On each side of a 3 mm suspension arm, a 607 ball bearing (7 x 19 x 6 mm) runs as a bare wheel inside a track, with its near face 7.5 mm from the arm's face. The part between arm and bearing must centre the bearing on the M5 bolt that clamps everything with about 2,500 N, and carry up to 130 N from the wheel. Guide teeth on the track pass beneath, 5.5 mm from the bolt's axis, and the bearing's outer ring and seals must turn freely. Wet grit is normal; 7,200 pieces a year.

At 7,200 a year this should be one short cut from bar, so a single turned piece in 6061-T6 both spaces and centres the bearing.

The collar is 7.5 mm long and 9 mm across. It touches only the bearing's inner ring, and passes the guide teeth with 1 mm to spare. The bolt's 2,500 N bears on the ring between 7 and 9 mm, at about 100 MPa, or under 140 MPa if the ring's corner is rounded by 0.3 mm. The alloy yields at about 240 MPa or more.

The spigot is 6.99 mm for the 7 mm bore. It is 5.5 mm long in a ring 6 mm wide, so the outer washer clamps the ring and not the spigot's end. The bore is 5.2 mm, close on the bolt, and the end edges have 0.3 mm lead-ins.

The model, in CadQuery:

```python
"""Wheel spacer."""

import cadquery as cq

EDGE = 0.3  # lead-in on turned pieces
PLATE = 3
WHEEL_IN = 9
COLLAR_D, JOURNAL_D, SPIGOT, AXLE_BORE = 9, 6.99, 5.5, 5.2  # seats for inner rings of 7 mm bore

collar_d = COLLAR_D
collar = WHEEL_IN - PLATE / 2
spigot_d = JOURNAL_D
spigot = SPIGOT
bore = AXLE_BORE

bush = (
    cq.Workplane("XY")
    .circle(collar_d / 2)
    .extrude(collar)
    .faces(">Z")
    .workplane()
    .circle(spigot_d / 2)
    .extrude(spigot)
    .faces("<Z or >Z")
    .edges()
    .chamfer(EDGE)
    .faces(">Z")
    .workplane()
    .hole(bore)
)

result = bush
```
